We need the piece that holds a 400 W servo motor and lets it move to tension its belt. Take the motor's shaft as datum, with x pointing away from the driven pulley.

The motor has a 60 mm square flange 8 mm thick, a 50 mm pilot and four 5.5 mm holes on a 70 mm circle; M5 × 12 screws come from its rear. A fixed bar offers two M6 threads at x = 47.2, y = ±30. From the working position the motor must move 6 mm towards the pulley, to take the belt, and 2 mm away, to tighten it. A cover's inner face lies at x = 59.

The belt runs 20 mm in front of the motor's face and pulls with up to 150 N. A fitter sets the tension with a spring balance. The room is dry.

Motor and slide need one flat piece with accurate holes, which is a laser-cut plate. S235 of 5 mm can be tapped, so the four M5 motor screws need no nuts.

The belt's pull acts 20 mm off the plate's rear face and bends it with 150 × 20 = 3,000 N mm. Beside the 50.3 mm pilot hole 29.7 mm of the 80 mm width is left, so the stress is about 24 MPa, even without the motor's flange to help.

Two slots, 6.6 mm wide, take the fixed screws. They end where the motor is 2 mm out, and run open through the edge to allow the 6 mm inward. The edge lies at x = 56, so at full tension it still clears the cover by 1 mm.

A 5 mm hole at x = 35, just beyond the motor's flange, takes the hook of the spring balance. Zinc plating finishes it.

CAD program (build123d, mm):

```python
"""Roll motor plate. Slides on its bracket; a spring balance in the hook hole sets the tension of the belt."""

import math
from dataclasses import dataclass
from build123d import *

ARM_LENGTH = 590
LEAD_IN = 0.5
SPOT = 2  # depth of a spot face in a casting
SEAM = 1  # between castings that turn on each other
ZERO_PIN = 4  # the pin or key that joins the two sides of an axis at its zero
GASKET_GAP = 0.8
METRIC = {2: (0.4, 2.4, 3.8, 1.5), 3: (0.5, 3.4, 5.5, 2.5), 4: (0.7, 4.5, 7, 3), 5: (0.8, 5.5, 8.5, 4), 6: (1, 6.6, 10, 5),
          8: (1.25, 9, 13, 6), 10: (1.5, 11, 16, 8), 12: (1.75, 14, 18, 10)}
MOTOR_Y = 18  # faces of motors 2 and 3
JOINT_Y = 90  # middle of the shoulder and elbow seams
ARM_R2 = 110
ARM_R3 = 97
SEAM_R2, SEAM_R3 = 100, 92
ARM_FAR = 162
ARM_WALL = 8
ARM_DRAINS = (90, 135, 180, 225, 270), (90, 135)  # round each hub, where some pose brings it lowest
CAP_R = 78
CAP_TIP_R = 40
CAP_LENGTH = 135
ELBOW_RIM = -102


def plane(origin, z, x=(1, 0, 0)):
    return Plane(origin=origin, x_dir=x, z_dir=z)


def near(y, x=0, z=0):
    """A plane that faces -y; its sketch coordinates are x and z."""
    return plane((x, y, z), (0, -1, 0))


def far(y, x=0, z=0):
    """A plane that faces +y; its sketch coordinates are x and -z."""
    return plane((x, y, z), (0, 1, 0))


def turned_over(on):
    return plane(on.origin, -on.z_dir, on.x_dir)


def polar(r, angle, centre=(0, 0)):
    return centre[0] + r * math.cos(math.radians(angle)), centre[1] + r * math.sin(math.radians(angle))


def circle_of(d, count, start=0):
    return [polar(d / 2, start + 360 * k / count) for k in range(count)]


def corners_of(w, h, centre=(0, 0)):
    return [(centre[0] + a * w / 2, centre[1] + b * h / 2) for a, b in ((-1, -1), (1, -1), (1, 1), (-1, 1))]


def outline(points, on=Plane.XY):
    """A face through corners (x, y) or (x, y, radius); ("arc", x, y) is a point on an arc between its neighbours."""
    nodes = []
    for k, p in enumerate(points):
        if p[0] == "arc":
            nodes.append((Vector(*p[1:]), True))
        elif len(p) == 3 and p[2]:
            corner = Vector(*p[:2])
            a, b = ((Vector(*q[:2]) - corner).normalized() for q in (points[k - 1], points[(k + 1) % len(points)]))
            half = math.radians(a.get_angle(b)) / 2
            crown = corner + (a + b).normalized() * (p[2] / math.sin(half) - p[2])
            nodes += [(corner + a * (p[2] / math.tan(half)), False), (crown, True), (corner + b * (p[2] / math.tan(half)), False)]
        else:
            nodes.append((Vector(*p[:2]), False))
    edges = []
    for k, (start, on_arc) in enumerate(nodes):
        after, curved = nodes[(k + 1) % len(nodes)]
        if curved:
            edges.append(Edge.make_three_point_arc(start, after, nodes[(k + 2) % len(nodes)][0]))
        elif not on_arc and (after - start).length > 1e-6:
            edges.append(Edge.make_line(start, after))
    face = Face(Wire(edges))
    return on * (face if face.normal_at().Z > 0 else Face(Wire([e.reversed() for e in edges[::-1]])))


def oblong(w, h, r=0, centre=(0, 0), on=Plane.XY):
    return outline([(*p, r) for p in corners_of(w, h, centre)], on)


def disc(d, centre=(0, 0), on=Plane.XY):
    return on * Face(Wire.make_circle(d / 2, Plane(origin=(*centre, 0))))


@dataclass
class Holes:
    """Like holes that go into the plane "on". A sink (diameter, height) is the counterbore or spot face above it."""
    note: str
    on: Plane
    at: list
    d: float
    depth: float
    kind: str = "drill"  # or "tap", "ream"
    through: bool = False
    sink: tuple = None
    fine: float = None

    @property
    def pitch(self):
        return self.fine or METRIC[self.d][0]

    @property
    def drill(self):
        return round(self.d - self.pitch + 0.01, 1) if self.kind == "tap" else self.d - 0.2 if self.kind == "ream" else self.d

    @property
    def drill_depth(self):
        return self.depth + (0 if self.through or self.kind == "drill" else 3 * self.pitch if self.kind == "tap" else 1)

    def places(self, lift=0):
        return [self.on.location * Pos(*p, lift) for p in self.at]

    def from_behind(self):
        """The same through holes, seen from their other end."""
        return Holes(self.note, turned_over(self.on.offset(-self.depth)), [(x, -y) for x, y in self.at], self.d, self.depth, self.kind, True, fine=self.fine)

    def threads(self):
        return [{"male": False, "d": self.d, "pitch": self.pitch, "from": a.position, "to": b.position}
                for a, b in zip(self.places(), self.places(-self.depth)) if self.kind == "tap"]

    def cutters(self):
        r, core = self.d / 2, self.drill / 2
        top = [(0, self.sink[1]), (self.sink[0] / 2, self.sink[1]), (self.sink[0] / 2, 0), (r, 0)] if self.sink else [(0, 0), (r, 0)]
        point = [(core, -self.depth), (core, -self.drill_depth), (0, -self.drill_depth - 0.6 * core)]
        tool = Solid.revolve(outline(top + [(r, -self.depth)] + ([(0, -self.depth)] if self.through else point), Plane.XZ), 360, Axis.Z)
        return [place * tool for place in self.places()]


@dataclass
class Seat:
    """A stepped bore that goes into the plane "on": steps (diameter, depth), or (diameter, depth, "fit") with a lead-in."""
    note: str
    on: Plane
    steps: list

    def threads(self):
        return []

    def cutters(self):
        profile, mouth = [(0, 0)], 0
        for d, depth, *fit in self.steps:
            profile += [(d / 2 + LEAD_IN, -mouth), (d / 2, -mouth - LEAD_IN)] if fit else [(d / 2, -mouth)]
            profile.append((d / 2, -depth))
            mouth = depth
        return [self.on.location * Solid.revolve(outline(profile + [(0, -mouth)], Plane.XZ), 360, Axis.Z)]


@dataclass
class Slot:
    """A round-ended slot that goes into the plane "on", between two centres on its x."""
    note: str
    on: Plane
    ends: tuple
    width: float
    depth: float

    def places(self, lift=0):
        return [self.on.offset(lift).location]

    def threads(self):
        return []

    def cutters(self):
        a, b = self.ends
        return [Solid.extrude(oblong(abs(b - a) + self.width, self.width, self.width / 2, ((a + b) / 2, 0), self.on), -self.on.z_dir * self.depth)]


def clear(note, on, at, thread, depth, sink=None):
    """Through holes for screws of that thread."""
    return Holes(note, on, at, METRIC[thread][1], depth, through=True, sink=sink)


def machine(*features):
    for feature in features:
        add(feature.cutters(), mode=Mode.SUBTRACT)


def up(z):
    return Plane.XY.offset(z)


@dataclass
class Servo:
    """An AC servo with brake and absolute encoder. Its face lies on z = 0 and its shaft points to +z."""
    watts: int
    frame: float
    ends: tuple  # of the stator, the brake and the encoder
    flange: float
    pilot: float
    circle: float
    screw: int
    shaft: float
    shaft_length: float
    sockets: tuple = ()  # mouths of the power and the encoder socket

    @property
    def holes(self):
        return circle_of(self.circle, 4, 45)


def mouths(x, ys, zs, out):
    return tuple(plane((x, y, z), out, (0, 0, 1)) for y, z in zip(ys, zs))


ROLL_SERVO = Servo(400, 60, (64, 90, 118), 8, 50, 70, 5, 14, 30, mouths(35.5, (12, 12), (-35, -99), (0, 1, 0)))


@dataclass
class Cycloid:
    """A two-stage cycloidal reducer, 121 to 1, in the frame of its motor."""
    pilot: float
    flange_d: float
    flange_t: float
    circle: float
    screw: int
    body: float
    out_d: float
    out_z: float
    out_circle: float
    out_screw: int
    crank_teeth: int
    face_ring: float  # bore of the O-ring in the carrier's face

    @property
    def case_holes(self):
        return circle_of(self.circle, 12)

    @property
    def out_holes(self):
        return [polar(self.out_circle / 2, group + a) for group in (60, 180, 300) for a in (-26, 0, 26)]

    @property
    def cranks(self):
        return circle_of(PINION_MODULE * (PINION_TEETH + self.crank_teeth), 3)


MAIN_CYCLOID = Cycloid(140, 176, 18, 160, 8, 144, 124, 112, 100, 10, 54, 80)
ELBOW_CYCLOID = Cycloid(118, 146, 14, 133, 6, 120, 105, 106, 84, 8, 45, 66)
CASE_Z = 66
OUT_PILOT = 4
OUT_PLATE = 15
PINION_MODULE = 1
PINION_TEETH = 18
ARM_HUBS = [far(MOTOR_Y), plane((ARM_LENGTH, MOTOR_Y, 0), (0, 1, 0), (-1, 0, 0))]  # at shoulder and elbow, in the arm's frame
ROLL_CENTRES = 60
ROLL_PLATE_T = 5
TENSION = 2
ROLL_PLATE, HOOK_HOLE = (88, 80, 4, (12, 0)), (5, [(35, 0)])
BRACKET_SIZE = (138, 20, 12)
ROLL_PLATE_SPAN = 60
ARM_CLIP = 15
ARM_CLIP_X = 126
ARM_CLIP_Y = 133
ARM_EARTH = (ARM_CLIP_X, -18)


def clip_reach(d):
    """From a P-clip's bundle to its screw."""
    return d / 2 + 5.5


def carrier_screws(drive, unit, grip=OUT_PLATE, sink=None):
    return clear("carrier screws", drive.offset(unit.out_z + grip), unit.out_holes, unit.out_screw, grip, sink)


CAP_SEATS = [hub.offset(ARM_FAR + 1 - MOTOR_Y) for hub in ARM_HUBS]
CAP_SCREWS = [polar(CAP_R - 5, a) for a in (-145, -75, 75, 145)] + [polar(CAP_TIP_R - 5, a, (CAP_LENGTH, 0)) for a in (-55, 55)]


def hub_seat(hub, unit):
    mouth = JOINT_Y + SEAM / 2 - MOTOR_Y
    heads = CASE_Z + unit.flange_t + unit.screw + 2
    return Seat("carrier seat", turned_over(hub.offset(mouth)),
                [(unit.flange_d + 4, heads - mouth), (unit.body + 4, unit.out_z - OUT_PILOT - mouth), (unit.out_d, unit.out_z - mouth, "fit")])


SUMP = (60, 6)  # the grease pocket in the middle of each hub
UPPER_ARM = {"earth": Holes("earth screw", ARM_HUBS[1].offset(ARM_CLIP_Y - MOTOR_Y), [ARM_EARTH], 5, 8, "tap")}
for name, hub, seat, unit in zip(("shoulder", "elbow"), ARM_HUBS, CAP_SEATS, (MAIN_CYCLOID, ELBOW_CYCLOID)):
    UPPER_ARM[f"{name} seat"] = hub_seat(hub, unit)
    UPPER_ARM[f"{name} carrier"] = carrier_screws(hub, unit)
    UPPER_ARM[f"{name} grease"] = Holes("grease outlet", hub.offset(unit.out_z + OUT_PLATE + SPOT), [(0, 0)], 8, OUT_PLATE + SPOT - SUMP[1], "tap", True, fine=1)
    UPPER_ARM[f"{name} cover"] = Holes("cover screws", seat, CAP_SCREWS, 4, ARM_WALL + 1, "tap", True)
    UPPER_ARM[f"{name} clip"] = Holes("cable clip", hub.offset(ARM_CLIP_Y - MOTOR_Y), [(ARM_CLIP_X, clip_reach(ARM_CLIP))], 5, 8, "tap")
for name, seam in (("shoulder", SEAM_R2), ("elbow", SEAM_R3)):
    UPPER_ARM[f"{name} zero"] = Slot("mastering groove", UPPER_ARM[f"{name} seat"].on, (seam - 6, seam + 16), ZERO_PIN, 3)
for name, hub, r, angles in zip(("shoulder", "elbow"), ARM_HUBS, (ARM_R2, ARM_R3), ARM_DRAINS):
    UPPER_ARM[f"{name} drains"] = Holes("drains", hub.offset(ARM_FAR - MOTOR_Y), [polar(r - ARM_WALL - 3.5, a) for a in angles], 6, ARM_WALL + 4, through=True)
ELBOW_MOUTH = near(ELBOW_RIM + GASKET_GAP)


def blank(face, thickness, *cuts):
    """A flat piece: cuts are faces, or (diameter, places) for round holes."""
    with BuildPart() as sheet:
        extrude(face, thickness)
        for cut in cuts:
            for hole in [cut] if isinstance(cut, Face) else [disc(cut[0], at) for at in cut[1]]:
                extrude(hole, thickness, mode=Mode.SUBTRACT)
    return sheet.part


ROLL_MOTOR_PLATE = {"motor": Holes("motor screws", up(ROLL_PLATE_T), ROLL_SERVO.holes, ROLL_SERVO.screw, ROLL_PLATE_T, "tap", True)}


def roll_motor_plate_blank():
    screws, width, length = BRACKET_SIZE[2] / 2 - ELBOW_MOUTH.origin.Y - ROLL_CENTRES, METRIC[6][1], 30
    forks = [oblong(length + width, width, width / 2, (screws - TENSION + length / 2, side * ROLL_PLATE_SPAN / 2)) for side in (-1, 1)]
    return blank(oblong(*ROLL_PLATE), ROLL_PLATE_T, (ROLL_SERVO.pilot + 0.3, [(0, 0)]), HOOK_HOLE, *forks)


with BuildPart() as plate:
    add(roll_motor_plate_blank())
    machine(*ROLL_MOTOR_PLATE.values())

result = plate.part
```
